An 82 kg steel counterweight slides up and down 470 mm on two upright ground rods of 30 mm diameter, 160 mm apart. Two plain round bushes on the first rod already guide it. The bush to be designed runs on the second rod and has one task: to keep the weight from turning about the first. The rods' pitch may be out by 1 mm either way, and the weight must not jam. Its seat is a bore of 37.98 mm, 20 mm deep, in the weight's top face. Side forces are small and speed is 100 mm/s, with hardly any lubrication. One per machine, 40 a year.

A second round bush would fight the first pair as soon as the rods' pitch was out. This one is therefore free toward the other rod and close across it.

The opening is a slot, 32 mm long and 30.1 mm wide. Along the line between the rods the 30 mm rod has 1 mm each way; across it there is only 0.1 mm in all as milled. The press fit closes the opening by about 0.03 mm, so about 0.07 mm is left in the weight: the rod still slides, and the weight can't turn.

Phosphor bronze runs on ground steel with little grease. The blank is turned, drilled and parted off, and then the slot is milled.

The outside is 38.02 mm, a press fit of 0.04 mm in the seat, with a 0.5 mm chamfer to start it. Length is the seat's 20 mm. The thinnest wall, at the slot's ends, is 3 mm. The fitter must press it in with the slot pointing at the other rod.

CAD program (CadQuery, mm):

```python
"""Slotted bush. Its slot points at the other rod, so that the rods' pitch may be 1 out either way."""

import cadquery as cq

PRESS = 0.02
ROD_D = 30
BUSH_D = 38
BUSH_L = 20
BUSH_SLOT_L = 32
BUSH_SLOT_PLAY = 0.1

outside = BUSH_D + PRESS
bush = (
    cq.Workplane("XY")
    .circle(outside / 2)
    .extrude(BUSH_L)
    .faces("<Z")
    .edges()
    .chamfer(0.5)
    .faces(">Z")
    .workplane(origin=(0, 0, BUSH_L))
    .slot2D(BUSH_SLOT_L, ROD_D + BUSH_SLOT_PLAY)
    .cutThruAll()
)

result = bush
```
